We need a cover for the sides of a robot's upper arm, at the elbow end. One side hides a belt drive, the other a cable harness; 3,000 a year in all.

Datum: the elbow axis where it meets the machined seat, x along the arm. The seat is egg-shaped: radius 50 at the origin, radius 33 at x = 81. It has M3 threads at (−44.5, 0) and (88, ±26).

On the belt side a reducer flange 79 across stands 4 high round the origin. A pulley 49 across rises to 16.3 there, and a smaller one to 15.3 at x = 78. A motor plate 3 high reaches x = 110, and y = ±20 beside the small pulley. On the cable side nothing is higher than 16.5.

Users screw cable clips to the outside, with holes 24 apart. IP30, indoors. Nothing limits it outward.

Both sides have the same seat, so I make the cover symmetrical about x and one moulding serves both. It is ABS, injection moulded, with 2.5 mm walls and 1° of draft, and everything draws straight off the rim.

The outline follows the seat. At 21 mm high it has 18.5 mm inside, 2.2 mm over the tallest pulley. The outer edge is rounded to 7 mm and the inner to 4.5 mm, which keeps the wall even.

The three screw bosses are 8.6 mm across at the rim. The one at x = −44.5 therefore starts 40.2 mm from the axis and just misses the flange's edge at 39.5 mm. The heads sit in wells 6 mm deep, leaving 15 mm of plastic under them.

Three low pads take the clips. Their holes are 2.4 mm: small enough to keep out IP30's 2.5 mm probe, and right for a 3 mm tapping screw.

The model, in FreeCAD:

```python
"""Upper arm cover."""

import math
import FreeCAD as App
import Part
from FreeCAD import Vector

DRAFT = 1
COVER_WALL = 2.5
CLEARANCE = {2: 2.4, 2.5: 2.9, 3: 3.4, 4: 4.5, 5: 5.5, 8: 9}
COUNTERBORE = {2.5: 5, 3: 6.2, 4: 8, 5: 9.5}
UP = Vector(0, 0, 1)


def pair(x, y):
    return (x, -y), (x, y)


def outline(circles, inset=0, z=0):
    """The wire of a taut line round two circles (x, y, r), taken counter-clockwise."""
    (xa, ya, ra), (xb, yb, rb) = circles
    a, b = Vector(xa, ya, z), Vector(xb, yb, z)
    heading = math.degrees(math.atan2(yb - ya, xb - xa))
    spread = math.degrees(math.acos((ra - rb) / (b - a).Length))
    right, left = heading - spread, heading + spread
    ra, rb = ra - inset, rb - inset

    def point(centre, r, angle):
        t = math.radians(angle)
        return centre + Vector(r * math.cos(t), r * math.sin(t), 0)

    return Part.Wire([
        Part.makeLine(point(a, ra, right), point(b, rb, right)),
        Part.makeCircle(rb, b, UP, right, left),
        Part.makeLine(point(b, rb, left), point(a, ra, left)),
        Part.makeCircle(ra, a, UP, left, right + 360),
    ])


def lean(height, slope=DRAFT):
    return height * math.tan(math.radians(slope))


def puck(circles, height, edge=0, inset=0, slope=DRAFT):
    """An outline raised with draft, its top edge rounded."""
    body = Part.makeLoft([outline(circles, inset), outline(circles, inset + lean(height, slope), height)], True, True)
    if edge:
        body = body.makeFillet(edge, [e for e in body.Edges if e.CenterOfMass.z > height - 0.001])
    return body


def cone(d0, d1, z0, z1, spots):
    return [Part.makeCone(d0 / 2, d1 / 2, z1 - z0, Vector(x, y, z0)) for x, y in spots]


CLIP_PITCH = 24
CLIP_PAD = 5
CLIP_PAD_H = 0.8
CLIP_HOLE = 2.4  # takes a 3 mm tapping screw, and keeps out the 2.5 mm probe of IP30
CLIP_HOLES = pair(0, CLIP_PITCH / 2)


def bosses(spots, screw_d, height):
    """Feature of a cover's room: the plastic round each screw."""
    d = COUNTERBORE[screw_d] + 2.4
    return cone(d, d + 2 * lean(height), 0, height, spots)


def screw_wells(spots, screw_d, grip, height):
    d = COUNTERBORE[screw_d]
    wells = cone(d, d + 2 * lean(height), grip, grip + height, spots)
    d = CLEARANCE[screw_d] - 0.2
    return wells + cone(d, d + 2 * lean(grip), 0, grip, spots)


def clip_pads(places, height):
    """Feature: low pads for the user's cable clips."""
    pad = puck(tuple((x, y, CLIP_PAD) for x, y in CLIP_HOLES), 2 + CLIP_PAD_H, 0.5, 0, 10)
    pad.translate(Vector(0, 0, height - 2))
    return [pad.transformed(at.toMatrix()) for at in places]


ARM_EGG = ((0, 0, 50), (81, 0, 33))
ARM_COVER_H, ARM_COVER_EDGE = 21, 7
ARM_COVER_SCREWS = ((-44.5, 0), *pair(88, 26))
ARM_COVER_SCREW_D, ARM_COVER_GRIP = 3, 15
ARM_PADS = (
    App.Placement(Vector(-28, 0, 0), App.Rotation(UP, 0)),
    App.Placement(Vector(64, 26, 0), App.Rotation(UP, 78)),
    App.Placement(Vector(64, -26, 0), App.Rotation(UP, -78)),
)


def arm_cover_room():
    room = puck(ARM_EGG, ARM_COVER_H - COVER_WALL, ARM_COVER_EDGE - COVER_WALL, COVER_WALL)
    for boss in bosses(ARM_COVER_SCREWS, ARM_COVER_SCREW_D, ARM_COVER_H):
        room = room.cut(boss)
    return room


cover = puck(ARM_EGG, ARM_COVER_H, ARM_COVER_EDGE)
for pad in clip_pads(ARM_PADS, ARM_COVER_H):
    cover = cover.fuse(pad)
cover = cover.removeSplitter()
cover = cover.cut(arm_cover_room())
for at in ARM_PADS:
    for x, y in CLIP_HOLES:
        cover = cover.cut(Part.makeCylinder(CLIP_HOLE / 2, 5, at.multVec(Vector(x, y, ARM_COVER_H - 4))))
for well in screw_wells(ARM_COVER_SCREWS, ARM_COVER_SCREW_D, ARM_COVER_GRIP, ARM_COVER_H):
    cover = cover.cut(well)

result = cover.removeSplitter()
Part.show(result)
```
